Bare motor pads at 25 V line the edge of a speed controller, close to the aluminium wall of a racing quadcopter's right side frame, and this insulator must keep pads and leads off the metal through crashes and vibration. In mm aft and mm up from the craft's datum, the pads run from -13.3 to 6.3 at a height of 11.6 to 13.2; the wall is 1.5 mm thick, has two 2.2 mm holes at (-17, 20) and (10.5, 15.5) for M2 x 4 screws from outside, and between them, from -9.5 to 7, is open from 12.5 up. The board's edge is 4 mm from the wall, a second board's edge is 5 mm from it at 19.2 to 20.8 up, and 600 shields are needed a year.

The shield carries no load, but it must insulate and stay put, so I print it flat in ASA. A strip of adhesive tape would be cheaper, but leads chafing in vibration would wear it through.

A band 3 mm thick and 4.5 mm high runs from -20.5 to 14, past the pads at both ends, and leaves 1 mm to the board's edge. Each end rises into a lug round its screw, with 2 mm of plastic round a 3 mm bore.

The screws come from outside, so their threads are M2 inserts melted in from the wall side. An open bore would bring metal out next to the leads. Each bore is therefore blind, 3.2 mm deep, under a cone-shaped cap that stands 1 mm proud and leaves 0.8 mm of plastic over the insert. The aft cap comes within 0.2 mm of the first board's upper edge, so the two may touch; the cap is plastic there, and the nearest pad is centred 4 mm further forward. The caps face up in the printer, so no supports are needed.

The model, in OpenSCAD:

```openscad
// Right pad shield. Keeps the speed controller's motor pads and leads off the aluminium frame; z = 0 lies on the frame.

$fn = 96;
eps = 0.01;

INSERT_D = 3;  // M2 heat-set insert
INSERT_L = 3;
CUT_PLAY = 0.2;
SHIELD_SCREWS = [[-17, 20], [10.5, 15.5]];
SHIELD_T = 3;
SHIELD_CAP = 1;  // a cap closes the hole of each insert, so that no lead meets metal
SHIELD_OUTLINE = [[-20.5, 23.5], [-20.5, 10], [14, 10], [14, 19], [7, 19], [5.5, 14.5], [-11, 14.5], [-13.5, 23.5]];

// A closed polygon with all corners rounded.
module outline(points, radius) {
    offset(r = radius) offset(delta = -radius)
        offset(r = -radius) offset(delta = radius)
            polygon(points);
}

difference() {
    union() {
        linear_extrude(SHIELD_T) outline(SHIELD_OUTLINE, 1);
        for (p = SHIELD_SCREWS)
            translate([p[0], p[1], SHIELD_T])
                cylinder(r1 = INSERT_D, r2 = INSERT_D - SHIELD_CAP, h = SHIELD_CAP);
    }
    for (p = SHIELD_SCREWS)
        translate([p[0], p[1], -eps])
            cylinder(d = INSERT_D, h = INSERT_L + CUT_PLAY + eps);
}
```
